A pump housing inside a tank and a switch box outside are screwed together through the 1 mm steel end wall, and the joint on each face must keep splashes out of the wiring. Both sides use the same four screws on a 110 x 40 mm pattern, which is the datum. Round each screw a solid land, 9 mm in diameter, holds the parts 2 mm off the wall. The box's flange is 128 x 66 mm with 5 mm corners, and its mouth is 80 x 56 mm. The wall's window, 60 x 34 mm, is centred 8 mm above the datum. The liquid is water-based cleaner, normally 12 mm below the lowest hole. That makes two per washer, 8,000 a year.

The lands fix the gap at 2 mm, so the seal must be soft enough to close fully under four small screws. Closed-cell EPDM foam, 3 mm thick, is squeezed by a third there and soaks up no cleaner. It is cut on a steel-rule die, which suits a flat outline at this volume.

The outline follows the box's flange, 128 x 66 mm. The opening is 78 x 54 mm, which clears the window by 2 mm at its top edge and leaves a band of foam at least 6 mm wide round it. Four 9 mm holes fit round the lands, so foam surrounds every screw as well as the window.

The shape is symmetrical both ways although the window sits off centre. One part therefore serves both faces of the wall and cannot be put in the wrong way round.

CAD program (CadQuery, mm):

```python
"""Wall gasket. Closed-cell EPDM, round the window and round each screw."""

import cadquery as cq

WINDOW_R = 3
BOX_R = 5
BOX_FLANGE = (128, 66)
BOX_BOLTS = (110, 40, 2, 2)
GASKET_T = 3
GASKET_OPEN = (78, 54)
LAND_D = 9

window = (
    cq.Workplane("XY")
    .rect(*GASKET_OPEN)
    .extrude(GASKET_T)
    .edges("|Z")
    .fillet(WINDOW_R)
)

gasket = (
    cq.Workplane("XY")
    .rect(*BOX_FLANGE)
    .extrude(GASKET_T)
    .edges("|Z")
    .fillet(BOX_R)
    .cut(window)
    .faces(">Z")
    .workplane(origin=(0, 0, GASKET_T))
    .rarray(*BOX_BOLTS)
    .hole(LAND_D)
)

result = gasket
```
